A battery must not jump or slide when a mobile machine crosses rough ground. Each machine has two batteries, and one of these parts secures each of them.

Datum: the bay's floor and centre plane (mm).
- Battery: 31 kg, 330 long across the bay, 172 wide, 214 high
- A rubber frame, 6 high and glued to the bay's floor, fits round the two batteries and keeps them from sliding.
- Bay walls: inner faces at 195 on each side, 5 thick
- A 15 mm plate lines each wall, with a pocket 60 wide that is open from 129 upward.
- Each wall has an upright slot for an M5 screw, centred at 155 high, with 3 of adjustment up and down. Screws go in from outside; a spanner can't reach inside.
- Allow for a jolt of 3 g.
- It comes off for battery changes. Damp bay.
- 120 a year

A folded strap over the battery, fixed to both walls, holds it down and needs no fixing on the floor. The rubber frame keeps it from sliding. I laser cut it from 5 mm S235 and bend it twice at an 8 mm inner radius.

It is 390 mm wide outside, so its legs lie against the bay walls. At 40 mm across, it drops into the 60 mm pockets with 10 mm on each side. The top's underside is at 214 mm, on the battery, and the legs end at 137 mm, clear of the pocket's bottom.

Each leg is tapped M5, 18 mm above its end. With 5 mm of metal the thread has six pitches, so no nut is needed where a spanner can't reach. The fitter presses the strap down and tightens the screws in their slots.

A 3 g jolt gives 31 × 9.81 × 3 = 0.91 kN, or 0.46 kN on each screw. Zinc plating suits the damp bay.

CAD program (FreeCAD, mm):

```python
"""Hold down. The bay's floor is z = 115, its centre plane x = 0; the strap's middle is y = 0."""

import FreeCAD as App
import Part
from FreeCAD import Vector

TUB_HALF = 200
TUB_T = 5
TUB_Z = (110, 320)
INSIDE, FLOOR = TUB_HALF - TUB_T, TUB_Z[0] + TUB_T
BATTERY = (172, 330, 214)
HOLD_DOWN_T = 5
HOLD_DOWN_R = 8
HOLD_DOWN_SCREW_Z = 270
HOLD_DOWN_TOP = FLOOR + BATTERY[2] + HOLD_DOWN_T
X = Vector(1, 0, 0)


def rounded_block(half, top, radius):
    """A block from the strap's feet up to top, its two upper edges along y rounded."""
    block = Part.makeBox(2 * half, 40, top - 252, Vector(-half, -20, 252))
    edges = [
        e for e in block.Edges
        if abs(e.CenterOfMass.z - top) < 1e-6 and abs(abs(e.CenterOfMass.x) - half) < 1e-6
    ]
    return block.makeFillet(radius, edges)


outer = rounded_block(INSIDE, HOLD_DOWN_TOP, HOLD_DOWN_R + HOLD_DOWN_T)
inner = rounded_block(INSIDE - HOLD_DOWN_T, HOLD_DOWN_TOP - HOLD_DOWN_T, HOLD_DOWN_R)
strap = outer.cut(inner)
strap = strap.cut(Part.makeCylinder(5 / 2, 2 * INSIDE, Vector(-INSIDE, 0, HOLD_DOWN_SCREW_Z), X))

result = strap
Part.show(result)
```
